This upright wall of a chest of drawers carries about 700 N from top and drawers into the base. Heights run from the base, depths from the base's front edge, offsets outward from the wall's inner face. Five 19 mm frames have upper faces at 203, 403, 603, 756 and 909, where the top rests; from depth 48 to 514 they reach offset 6, with 6 mm dowels at mid-thickness, 9 mm further, at depths 58.5, 78.5, 469.5 and 489.5. Top dowels (6 mm, 25 deep) stand at offset 12.5, depths 35, 170, 305 and 440; 5 mm base screws rise 40 mm at offset 9.5, depths 32, 64, 259, 456 and 492. A 4 mm back, flush at depth 518, reaches offset 12.8, with 3 x 20 screws at offset 6.5, heights 103, 303, 503, 679.5 and 832.5. Drawer fronts end at depth 9. The top swells front to back with humidity. Yearly need: 200.

The wall must swell with the top, so it is edge-glued cherry with its grain upright. Both then grow front to back together. It is 909 mm high and 508 mm deep, starting 1 mm behind the drawer fronts.

At 19 mm thick, the 6 mm housings for the frames leave 13 mm, and the top dowels stand in the middle of that. The frame dowels' holes end 3 mm short of the outer face. The housings are 19.2 mm high, which leaves room for glue, and start at depth 38, so they don't show on the front edge. Their ends keep the router cutter's 6.5 mm radius. The highest is open above, because its frame lies level with the top edge.

A 13 x 4 mm rebate takes the back. The base screws' pilots are 35 mm deep, and the points cut the last 5 mm themselves.

The part in CadQuery (millimetres):

```python
"""Side right."""

import cadquery as cq

CASE_W, CASE_D = 1014, 518
DEEP, SHALLOW, GAP = 200, 153, 3                        # pitches of the fronts, gap between them
PITCHES = [DEEP] * 3 + [SHALLOW] * 2
LEVELS = [GAP + sum(PITCHES[:i]) for i in range(6)]     # top faces of the frames, above the base
CASE_H = LEVELS[-1]
FACE_Y = 4
SIDE_Y = 10
FIT = 0.2                                               # room for glue in housings and grooves
BOARD, HOUSING, HOUSING_R, HOUSING_IN = 19, 6, 6.5, 4   # sides and frames, stopped housings
FRONT_T = 30                                            # at the flanks
RAIL_W = 65
BACK_T = 4
REBATE = 13
INNER = CASE_W / 2 - BOARD
RAIL_Y, BACK_Y = FACE_Y + FRONT_T, CASE_D - BACK_T
MID_Y, SPAN = (RAIL_Y + BACK_Y) / 2, BACK_Y - RAIL_Y - 2 * RAIL_W  # middle of a frame, rail to rail
GUIDE_SCREW_Y = (SPAN + RAIL_W) / 2
RAIL_DOWELS_Y = (-8, 12)                                # from the middle of a frame's front or back rail toward the frame's middle
BASE_JOINTS = (99, 419)
BASE_MID = sum(BASE_JOINTS) / 2
BASE_SLOTS_Y = ((32, 64), (456, 492))                   # screws through the base's front and back into the sides
BASE_SCREWS_Y = (*BASE_SLOTS_Y[0], BASE_MID, *BASE_SLOTS_Y[1])
SIDE_DOWELS = [(MID_Y + way * (GUIDE_SCREW_Y - y), z - BOARD / 2) for z in LEVELS[1:] for way in (-1, 1) for y in RAIL_DOWELS_Y]
TOP_DOWELS_Y = (35, 170, 305, 440)
TOP_DOWEL_X = INNER + (BOARD + HOUSING) / 2
SIDE_SCREWS_Z = [z + pitch / 2 for z, pitch in zip(LEVELS, PITCHES)]


class Screw:
    def __init__(self, d, length, pilot, clear):
        self.d, self.length, self.pilot, self.clear = d, length, pilot, clear


class Dowel:
    def __init__(self, d, length):
        self.d, self.length = d, length


BASE_SCREW = Screw(5, 70, 3.5, 5.5)
BACK_SCREW = Screw(3, 20, 2.1, 3.4)
TOP_DOWEL = Dowel(6, 40)
TOP_DOWEL_UP = 15
RAIL_DOWEL, RAIL_DOWEL_OUT = Dowel(6, 30), 9
SPARE = 1                                               # blind holes are so much deeper than what goes in
BASE_PILOT_L, BACK_PILOT_L = 35, BACK_SCREW.length - BACK_T + SPARE     # a base screw's point cuts on past its pilot
SIDE_BORE_L = TOP_DOWEL.length - TOP_DOWEL_UP + SPARE


def bores(piece, workplane, points, d, depth):
    """Blind holes in the piece that is being built."""
    return piece.cut(workplane.pushPoints(points).circle(d / 2).extrude(depth))


# edge-glued boards with the grain upright, so that they move with the top; drawn as one
side = cq.Workplane(origin=(0, SIDE_Y, 0)).box(BOARD, CASE_D - SIDE_Y, CASE_H, centered=False)

# housings for the frames; the highest is open above
housing_y = RAIL_Y + HOUSING_IN + CASE_D / 2
housings = (
    cq.Workplane("YZ")
    .pushPoints([(housing_y, z - BOARD / 2) for z in LEVELS[1:-1]])
    .rect(CASE_D, BOARD + FIT)
    .extrude(HOUSING)
    .edges("|X")
    .fillet(HOUSING_R)
)
top_housing = (
    cq.Workplane("YZ")
    .center(housing_y, CASE_H - FIT / 2)
    .rect(CASE_D, 2 * BOARD)
    .extrude(HOUSING)
    .edges("|X")
    .fillet(HOUSING_R)
)
side = side.cut(housings).cut(top_housing)

rebate = cq.Workplane(origin=(0, BACK_Y, 0)).box(REBATE, BACK_T, CASE_H, centered=False)
side = side.cut(rebate)

side = bores(side, cq.Workplane("XY", origin=(0, 0, CASE_H)),
             [(TOP_DOWEL_X - INNER, y) for y in TOP_DOWELS_Y], TOP_DOWEL.d, -SIDE_BORE_L)
side = bores(side, cq.Workplane("YZ", origin=(HOUSING, 0, 0)),
             SIDE_DOWELS, RAIL_DOWEL.d, RAIL_DOWEL_OUT + SPARE)
side = bores(side, cq.Workplane("XY"),
             [(BOARD / 2, y) for y in BASE_SCREWS_Y], BASE_SCREW.pilot, BASE_PILOT_L)
side = bores(side, cq.Workplane("XZ", origin=(0, BACK_Y, 0)),
             [(REBATE / 2, z) for z in SIDE_SCREWS_Z], BACK_SCREW.pilot, BACK_PILOT_L)

result = side
```
